Design the glass base that holds a 47 mm membrane and leads filtrate into a flask. Heights are from the mouth of the borosilicate socket it is fused into, on a ring 24 mm across at 66.7 mm and 26.4 mm across at 69.3 mm. Below, it must deliver inside a flask neck of 31 mm bore whose top is at 35 mm, and at least 40 mm below a pump port whose bore starts at 50 mm.

On top, a funnel's ground spigot, 47 mm across, 1 mm high, with a 45° wall, pinches the 0.15 mm membrane with 44 N. A support 39 mm across and 1.94 mm thick, up to 2.12 with tolerances, lies under the membrane and must never touch the spigot. A fork with a 51.6 mm slot bears 10.7 mm below the membrane. Forceps must reach the membrane's edge. Vacuum 0.95 bar, solvents, 121 °C; 4,000 a year.

The socket fixes the glass: borosilicate 3.3, worked from tube on the lathe. It is ring-sealed and annealed before well, seat and face are ground, so that the flame cannot distort them.

- **Seat:** 47.4 mm across and 0.8 deep. Its 45° wall guides the spigot in. It is shallower than the spigot is high, which leaves the flanges 0.3 mm apart, so the force goes through the membrane.
- **Well:** 39.6 mm across and 2.15 deep, which keeps even the thickest support under flush. Its ledge surrounds a 36 mm throat.
- **Dent:** pressed at the back, 1.6 mm deep, reaching 0.5 mm under the membrane for forceps.
- **Flange:** 59 mm across and 11.5 thick, over a 50 mm bowl that enters the fork with 0.8 mm a side.
- **Drip tube:** 13.5 mm outside, 9 bore. It ends 3 mm above the mouth, 47 mm below the port. The 30° slant gathers drops at one point.

The part in FreeCAD (millimetres):

```python
"""Base."""

import math

import FreeCAD as App
import Part
from FreeCAD import Vector

BASE_HEIGHT, BASE_FLANGE_R, BASE_FLANGE, FLANGE_EDGE = 113, 29.5, 11.5, 0.6
WAIST_R, WAIST_Z, WAIST_LENGTH, BOWL_R, BOWL_Z = 10.3, 70.5, 9, 25, 91
RING_SEAL = [(12, 66.7), (13.2, 69.3)]
DRIP_R = 6.75
DRIP_BORE_R, DRIP_END, DRIP_BEVEL = 4.5, 3, 30  # the tube runs down the flask's neck to a slanted tip, which the socket guards
SEAT_R = 23.7
SEAT_DEPTH = 0.8
ROOT_R = 0.3
DENT_R, DENT_Y, DENT_DEPTH = 8, 26.5, 1.6  # a dent at the back lets forceps under the membrane
WELL_R = 19.8
WELL_DEPTH = 2.15
THROAT_R = 18


def outline(corners):
    """A face in the XZ plane from corners (u, v); a third number rounds that corner."""
    points = [Vector(corner[0], 0, corner[1]) for corner in corners]
    bends = []
    for i, corner in enumerate(corners):
        point = points[i]
        if len(corner) == 2:
            bends.append((point,))
            continue
        radius = corner[2]
        before = (points[i - 1] - point).normalize()
        after = (points[(i + 1) % len(points)] - point).normalize()
        half = before.getAngle(after) / 2
        reach = radius / math.tan(half)
        middle = point + (before + after).normalize() * (radius / math.sin(half) - radius)
        bends.append((point + before * reach, middle, point + after * reach))

    edges = []
    for i, bend in enumerate(bends):
        edges.append(Part.LineSegment(bends[i - 1][-1], bend[0]).toShape())
        if len(bend) == 3:
            edges.append(Part.Arc(*bend).toShape())
    return Part.Face(Part.Wire(edges))


def turned(profile):
    """A solid of revolution about z from corners (r, z)."""
    on_axis = [(0, z) for r, z, *_ in (profile[-1], profile[0]) if r]
    return outline(profile + on_axis).revolve(Vector(0, 0, 0), Vector(0, 0, 1), 360)


def seat_profile(stock=0):
    """The ground hollow in the flange of the base: ledge, well, seat and lead-in."""
    seat = BASE_HEIGHT - SEAT_DEPTH + stock
    well = [(THROAT_R, seat - WELL_DEPTH), (WELL_R - stock, seat - WELL_DEPTH, ROOT_R), (WELL_R - stock, seat, ROOT_R)]
    return well + [(SEAT_R, seat, ROOT_R), (SEAT_R + 2 * SEAT_DEPTH, seat + 2 * SEAT_DEPTH)]


def base_profiles(stock=0):
    """Outside and room of the base with its drip tube; stock is left on seat and face for grinding."""
    top, back = BASE_HEIGHT + stock, BASE_HEIGHT - BASE_FLANGE
    tube = [(0, DRIP_END - 1), (DRIP_R, DRIP_END - 1), (DRIP_R, WAIST_Z - 1.5, 1.5), *RING_SEAL]
    bowl = [(WAIST_R, WAIST_Z, 4), (WAIST_R, WAIST_Z + WAIST_LENGTH, 9), (BOWL_R, BOWL_Z, 10), (BOWL_R, back, 0.7)]
    flange = [(BASE_FLANGE_R, back, FLANGE_EDGE), (BASE_FLANGE_R, top, FLANGE_EDGE), (0, top)]
    room = [(DRIP_BORE_R, DRIP_END - 1), (DRIP_BORE_R, WAIST_Z + WAIST_LENGTH, 8), (THROAT_R + 3, BOWL_Z + 1.5, 8)]
    return tube + bowl + flange, room + seat_profile(stock)


outer, room = base_profiles()
base = turned(outer).cut(turned(room))

# everything below the slanted tip goes
below_tip = Part.makeBox(4 * DRIP_R, 4 * DRIP_R, 2 * DRIP_R, Vector(-3 * DRIP_R, -2 * DRIP_R, -2 * DRIP_R))
below_tip.Placement = App.Placement(Vector(DRIP_R, 0, DRIP_END), App.Rotation(Vector(0, 1, 0), DRIP_BEVEL))
base = base.cut(below_tip)

dent = Part.makeSphere(DENT_R, Vector(0, DENT_Y, BASE_HEIGHT - DENT_DEPTH + DENT_R))
base = base.cut(dent)

result = base
Part.show(result)
```
